An encoder rides on a motor's shaft, and its body must be kept from turning. The body must still follow the shaft, which can run up to 0.05 mm off centre and move a few tenths along the axis. Any twist of the body reads as a position error.

Origin: the shaft's axis. The encoder has two M3 threads at x = ±22, y = 0, in feet 1 mm high. The fixed side has two M3 threads at x = 0, y = ±36, on posts 1 mm high. Feet and posts face each other across the piece. A 10 mm shaft stub passes through the middle, and the encoder's own shaft, 16 in diameter, starts right beside the piece. The clear room is 53 in x and 82 in y, but beyond y = ±38.5 cables leave only the middle 30 in x.

Load is only the encoder's friction, at up to 3,500 rpm. 900 a year, for a clean, warm space.

The piece must be stiff about the axis and soft in every other direction. I cut it flat from 0.5 mm 301 spring strip, 50 x 76 (51 x 79 over the screw pads), with two crossed pairs of leaves. The laser gives the whole shape in one step, with no tool to pay for.

Each leaf is 1 wide and carries a 7 mm pad with a 3.4 hole at its middle. The encoder's leaves run along y and are 44 long; the fixed side's run along x and are 38 long. Turning the body would stretch leaves lengthwise, which they resist strongly.

Sideways they bend. Four half-leaves of 18.5 mm give 4 × 12EI/L³, about 60 N/mm in x, and those of 15.5 about 100 N/mm in y. At 0.05 mm of run-out that is about 5 N on the encoder's bearings.

A 20 mm hole clears the shaft and stub, and small fillets ease the corners where leaf meets pad.

The part in CadQuery (millimetres):

```python
"""Encoder coupling. Two crossed pairs of leaves, one on the encoder and one on the motor: stiff about the axis, and only about 60 N/mm in x and 100 N/mm in y."""

import math
import cadquery as cq

CLEARANCE = {2: 2.2, 3: 3.4, 4: 4.5, 5: 5.5, 6: 6.6, 8: 9, 12: 13}
ENCODER_SCREW_R = 22
COUPLING, COUPLING_T, COUPLING_BORE_R, COUPLING_EAR_R, COUPLING_PAD_R, EARS = (50, 76), 0.5, 10, 36, 3.5, (90, 270)
LEAF_W = 1
LEAF_SPANS = (44, 38)
LEAF_GAP = 4


def polar(r, angle):
    return r * math.cos(math.radians(angle)), r * math.sin(math.radians(angle))


def is_leaf_root(edge):
    """An upright edge where a leaf runs into its pad."""
    c = edge.Center()
    on_pad = any(abs(math.dist((c.x, c.y), pad) - COUPLING_PAD_R) < 0.01 for pad in pads)
    return on_pad and min(abs(abs(c.x) - ENCODER_SCREW_R), abs(abs(c.y) - COUPLING_EAR_R)) < LEAF_W


pads = [polar(ENCODER_SCREW_R, a) for a in (0, 180)] + [polar(COUPLING_EAR_R, a) for a in EARS]

part = cq.Workplane("XY").rect(*COUPLING).extrude(-COUPLING_T).edges("|Z").fillet(2)
for r, span, start in zip((ENCODER_SCREW_R, COUPLING_EAR_R), LEAF_SPANS, (0, EARS[0])):
    for side in (-1, 1):
        gaps = (
            cq.Workplane("XY")
            .polarArray(r + side * (LEAF_W + LEAF_GAP) / 2, start, 360, 2)
            .rect(LEAF_GAP, span)
            .extrude(-COUPLING_T)
            .edges("|Z")
            .fillet(1)
        )
        part = part.cut(gaps)

part = part.union(cq.Workplane("XY").pushPoints(pads).circle(COUPLING_PAD_R).extrude(-COUPLING_T))
part = part.edges("|Z").filter(is_leaf_root).fillet(1)

result = (
    part.faces(">Z")
    .workplane(origin=(0, 0, 0))
    .hole(2 * COUPLING_BORE_R)
    .pushPoints(pads)
    .hole(CLEARANCE[3])
)
```
